The upper contact of a 15 kV fuse cutout takes 100 A from a terminal to the cap of a swinging fuse holder. Datum: the bolt axis on top of the support bar.

- The 3/8 inch bolt clamps the arm between bar and hood.
- Cap: axis 103 mm forward, top 29.5 mm below the datum. Its top is flat for 9.4 mm, then a 30° cone to 23 mm. It comes from the front, must lift the arm, and must then be held.
- A spring, 29 mm outside and 24 mm inside, presses down over the cap with 90 N.
- Connector: on an upright face 28.5 mm behind the datum. Its square-necked 3/8 inch bolt is 33 mm up, and its key lies 15.6 mm to one side of that bolt.
- At most 3.5 A/mm², in still air.
- Outdoors for 30 years; 100,000 a year.

Conducting 100 A and flexing at every closing call for a springy metal that also conducts well. The arm is 1.5 mm beryllium copper, formed in a progressive die and silvered at the dome and the tail. The separate spring supplies the contact force.

A dome, 3.7 mm deep and 22.4 mm wide at its mouth, takes the cap with about 0.1 mm to spare all round. Its outside fits within the 24 mm spring and centres it. In front, the arm turns up on a 20 mm radius, so the arriving cap slides under this lip and lifts the arm.

The tail is 30 mm wide, so the connector's key passes its edge with 0.6 mm of room and can't turn far. Beside the bolt hole, (30 − 10.5) × 1.5 = 29 mm² remains, which carries 3.4 A/mm². Further forward the arm widens to 40 mm. A pressed rib, 1.5 mm high, stiffens the slope between bolt and dome.

The model, in build123d:

```python
"""Contact arm. The origin is on the bolt's axis at the underside of the 5 mm support bar, so the datum is at z = 5."""

from math import atan2, degrees, tan
from build123d import *

TAB_Z = 139
BOLT_X = 57
BOLT_HOLE = 10.5
TUBE_X = 160
TUBE_Z = -174
TUBE_L = 250
NECK_TOP = 23
BUTTON_T = 2.5
CAP_H = 25.5
CAP_BORE = 12.5
CAP_Z = TUBE_Z + TUBE_L + NECK_TOP + BUTTON_T - CAP_BORE
REACH = TUBE_X - BOLT_X
BAR_T = 5
ARM_T, ARM_R, ARM_W, ARM_TAPER, ARM_ROOT, CORNER_R = 1.5, 5, 40, (30, 69), 23, 3
DOME_D, DOME_H, LIP_R = 15, 3.7, 20
RIB_X, RIB_L, RIB_W, RIB_H = 56, 18, 4, 1.5
ARM_RADII = [ARM_R, ARM_R, ARM_R, LIP_R]  # the closing cap meets the lip on its wide bend
TAIL_X, TAIL_W, TAIL_TOP, TERMINAL_Z = -27, 30, 53, 38
ARM_Z = CAP_Z + CAP_H - DOME_H - TAB_Z
ARM_PATH = [(TAIL_X - ARM_T / 2, TAIL_TOP), (TAIL_X - ARM_T / 2, BAR_T + ARM_T / 2), (ARM_ROOT + 2, BAR_T + ARM_T / 2),
            (72.5, ARM_Z + ARM_T / 2), (128, ARM_Z + ARM_T / 2), (144, -10)]
ARM_FALL = atan2(ARM_PATH[2][1] - ARM_PATH[3][1], ARM_PATH[3][0] - ARM_PATH[2][0])
ARM_SLOPE = {x: (x, ARM_PATH[2][1] - (x - ARM_PATH[2][0]) * tan(ARM_FALL)) for x in (*ARM_TAPER, RIB_X)}
SPRING_Z = ARM_Z + ARM_T


def strip(path, width, thickness, *radii):
    """A strip bent along a middle line, with an inside radius for each bend."""
    with BuildPart() as part:
        with BuildSketch(Plane.XZ):
            with BuildLine():
                FilletPolyline(*path, radius=[radius + thickness / 2 for radius in radii])
            trace(line_width=thickness)
        extrude(amount=width / 2, both=True)
    return part.part


def block(x, y, z):
    """A box between pairs of limits."""
    return Solid.make_box(x[1] - x[0], y[1] - y[0], z[1] - z[0], Plane((x[0], y[0], z[0])))


def square_hole(x, z):
    """For the neck of a connector's carriage bolt."""
    half = BOLT_HOLE / 2
    return block((x - half, x + half), (-half, half), (z - half, z + half))


slope = Plane(Location((RIB_X, 0, ARM_SLOPE[RIB_X][1]), (0, degrees(ARM_FALL), 0)))
with BuildPart() as part:
    add(strip(ARM_PATH, ARM_W, ARM_T, *ARM_RADII))
    with BuildSketch():
        Polygon((2 * TAIL_X, TAIL_W / 2), (ARM_TAPER[0], TAIL_W / 2), (ARM_TAPER[1], ARM_W / 2), (2 * TAIL_X, ARM_W / 2))
        mirror(about=Plane.XZ)
    extrude(amount=TAIL_TOP, both=True, mode=Mode.SUBTRACT)
    for end in (Axis.X, Axis.Z):
        fillet(part.faces().sort_by(end)[-1].edges().sort_by(SortBy.LENGTH)[:2], CORNER_R)
    # The dome seats the cap below and the spring above; a rib stiffens the slope
    for z, mode in ((SPRING_Z, Mode.ADD), (ARM_Z, Mode.SUBTRACT)):
        with Locations((REACH, 0, z + DOME_H / 2)):
            Cone(DOME_D / 2 + DOME_H, DOME_D / 2, DOME_H, mode=mode)
        with BuildSketch(slope.offset(z - ARM_Z - ARM_T / 2)):
            SlotOverall(RIB_L + 2 * RIB_H, RIB_W + 2 * RIB_H)
        extrude(amount=RIB_H, taper=45, mode=mode)
    Hole(BOLT_HOLE / 2)
    add(square_hole(TAIL_X, TERMINAL_Z), mode=Mode.SUBTRACT)

result = part.part
```
